The right upper arm of a humanoid robot is open on the side that faces the body, and needs a cover over its cable and elbow drive. With the origin on the arm's long axis at the shoulder's turning face, x toward the body, y backward and z up, the arm's flat rim lies at x = 22. It has M3 threads at (y, z) = (-22, -54), (23, -54), (-18.5, -105), (24, -125) and (-35.4, -199).

The elbow drive is centred on y = -6, z = -182. Screw heads within a 72 mm circle stand up to x = 25, and its 57 mm cap to x = 30. A cable comes down the middle to the drive. The cover runs from z = -8.5 to the arm's end at -223, carries no load but knocks, and 120 are needed a year.

At 120 a year, a curved shell with pockets at several depths does not repay a mould, and nothing here needs metal. I print it in PA12 powder.

The outside continues the arm's own curves. Inside, a 73.5 mm round recess ends at x = 25.5 and clears the drive's screw heads by 0.5 mm. A deeper one of 59 mm, to x = 30.5, clears the cap by the same and leaves about 3 mm of skin over it. From there a trough 24 mm wide runs up toward the shoulder for the cable. It stays at x = 30.5 up to z = -130, and above that goes only to x = 28. At x = 30.5 all the way, its front edge would leave only 0.9 mm of skin where the arm is slimmest, near z = -97, too little for knocks. The shallower trough leaves 3.4 mm there and still clears the cable.

Five M3 screws hold the cover. Their heads go down deep holes onto 2.5 to 2.8 mm of nylon, so short screws serve although the cover is thick. The lowest lands on a 10 mm boss left standing in the round recess, which keeps the elbow end from lifting.

The model, in CadQuery:

```python
"""Right arm cover."""

import math
import cadquery as cq


def sin(degrees):
    return math.sin(math.radians(degrees))


def cos(degrees):
    return math.cos(math.radians(degrees))


def polar(radius, angle, centre=(0, 0)):
    return centre[0] + radius * cos(angle), centre[1] + radius * sin(angle)


ELBOW_DROP = 182
ELBOW_FORWARD = 6
MEDIUM_D = 72  # housing
MEDIUM_LENGTH = 63  # from the output face to the cap's back
MEDIUM_SHOULDER = 51.5  # to the housing's back
MEDIUM_CAP_D = 57
UPPER_ARM_ROWS = [(-228, -33.5, 32, -62, 50, 5, 5), (-175, -33.5, 32, -62, 48, 5, 5), (-135, -33.5, 32, -38, 38, 3.6, 3.2), (-100, -33, 32, -29, 36, 2.8, 2.6),
                  (-40, -38, 38, -38, 38, 2.1, 2.1), (4, -39, 39, -39, 39, 2, 2)]
ARM_BAND_T = 8.5
UPPER_ARM_SIDE = [(-50, -ARM_BAND_T), (-50, -50), (-26, -141, 22), (-47, -163, 40.9), (-47, -223, 40.9), (35, -223, 40.9), (35, -150, 200), (50, -60), (50, -ARM_BAND_T)]
UPPER_ARM_SPLIT = -22
ELBOW_FACE = 33
ELBOW_CASE = cq.Plane((ELBOW_FACE, -ELBOW_FORWARD, -ELBOW_DROP), (0, 0, 1), (1, 0, 0))
ELBOW_RIM_AT, ELBOW_RIM_BOSS = polar(34, 120), 10
ARM_COVER_SCREWS = [(-22, -54), (23, -54), (-18.5, -105), (24, -125)]
ELBOW_RIM_SCREW = (-ELBOW_FORWARD - ELBOW_RIM_AT[1], -ELBOW_DROP + ELBOW_RIM_AT[0])
SCREW_CLEARANCE, SCREW_HEAD, SCREW_SUNK = 3.4, 6, 14


def outline(workplane, corners):
    """A closed profile from corners (u, v) or (u, v, radius); the first one is sharp."""
    points = [cq.Vector(c[0], c[1], 0) for c in corners]
    profile = workplane.moveTo(points[0].x, points[0].y)
    for k, corner in enumerate(corners[1:], 1):
        here = points[k]
        if len(corner) == 2:
            profile = profile.lineTo(here.x, here.y)
            continue
        back, on = (points[k - 1] - here).normalized(), (points[(k + 1) % len(points)] - here).normalized()
        half = math.acos(back.dot(on)) / 2
        run = corner[2] / math.tan(half)
        start, end = here + back * run, here + on * run
        middle = here + (back + on).normalized() * (corner[2] / math.sin(half) - corner[2])
        profile = profile.lineTo(start.x, start.y).threePointArc((middle.x, middle.y), (end.x, end.y))
    return profile.close()


def section(z, u0, u1, v0, v1, low, high):
    """A superellipse in two halves. low, high: how full each is, from 2 (an ellipse) to 6 (nearly square)."""
    widest, halves = (v0 + v1) / 2, []
    for way, reach, power in ((1, v1 - widest, high), (-1, v0 - widest, low)):
        points = []
        for angle in range(0, 181, 10):
            radius = (abs(cos(angle)) ** power + abs(sin(angle)) ** power) ** (-1 / power)
            points.append(cq.Vector((u0 + u1) / 2 + way * (u1 - u0) / 2 * radius * cos(angle), widest + reach * radius * sin(angle), z))
        rise = cq.Vector(0, reach * math.radians(10), 0)
        halves.append(cq.Edge.makeSpline(points, tangents=[rise, rise * -1], parameters=list(range(len(points))), scale=False))
    return cq.Wire.assembleEdges(halves)


def even(rows, count=18):
    """Rows at even steps, on curves that pass through the given ones and never overshoot them."""
    steps = [math.hypot(b[0] - a[0], max(abs(v - u) for u, v in zip(a[1:5], b[1:5]))) for a, b in zip(rows, rows[1:])]
    rates = [[(v - u) / h for u, v in zip(a, b)] for a, b, h in zip(rows, rows[1:], steps)]
    slopes = [rates[0], *([2 * p * q / (p + q) if p * q > 0 else 0 for p, q in zip(a, b)] for a, b in zip(rates, rates[1:])), rates[-1]]
    for i in range(count):
        s, k = i * sum(steps) / (count - 1), 0
        while k < len(steps) - 1 and s > steps[k]:
            s, k = s - steps[k], k + 1
        t, h = s / steps[k], steps[k]
        yield [(1 + 2 * t) * (1 - t) ** 2 * a + t * (1 - t) ** 2 * h * p + t * t * (3 - 2 * t) * b + t * t * (t - 1) * h * q
               for a, b, p, q in zip(rows[k], rows[k + 1], slopes[k], slopes[k + 1])]


def flowing(rows):
    """A loft through sections across Z."""
    return cq.Workplane(obj=cq.Solid.makeLoft([section(*row) for row in even(rows)]))


def elbow_case(depth):
    """The sketch plane so deep behind the elbow's face."""
    return cq.Workplane(ELBOW_CASE).workplane(offset=-depth)


def drill(part, seats, grip):
    """Holes that the screws pass, with counterbores for their heads."""
    seat = UPPER_ARM_SPLIT - grip
    holes = cq.Workplane("YZ", origin=(seat, 0, 0)).pushPoints(seats).circle(SCREW_CLEARANCE / 2).extrude(grip)
    heads = cq.Workplane("YZ", origin=(seat - SCREW_SUNK, 0, 0)).pushPoints(seats).circle(SCREW_HEAD / 2).extrude(SCREW_SUNK)
    return part.cut(holes).cut(heads)


def make_left_arm_cover():
    side = outline(cq.Workplane("YZ", origin=(-50, 0, 0)), UPPER_ARM_SIDE).extrude(50 + UPPER_ARM_SPLIT)
    part = flowing(UPPER_ARM_ROWS).intersect(side)

    depth = MEDIUM_SHOULDER + 7
    boss = elbow_case(depth).center(*ELBOW_RIM_AT).circle(ELBOW_RIM_BOSS / 2).extrude(depth)
    part = part.cut(elbow_case(depth).circle((MEDIUM_D + 1.5) / 2).extrude(depth).cut(boss))

    depth = MEDIUM_LENGTH + 0.5
    port = elbow_case(depth).center(26, -6).rect(52, 24).extrude(depth)
    part = part.cut(elbow_case(depth).circle((MEDIUM_CAP_D + 2) / 2).extrude(depth).union(port))

    # cable way, shallower where the arm is slim
    depth = MEDIUM_LENGTH - 2
    part = part.cut(elbow_case(depth).center(85, -6).rect(170, 24).extrude(depth).edges("|X").fillet(4))

    part = drill(part, ARM_COVER_SCREWS, 2.5)
    return drill(part, [ELBOW_RIM_SCREW], 2.8)


def make_right_arm_cover():
    return make_left_arm_cover().mirror("YZ")


result = make_right_arm_cover()
```
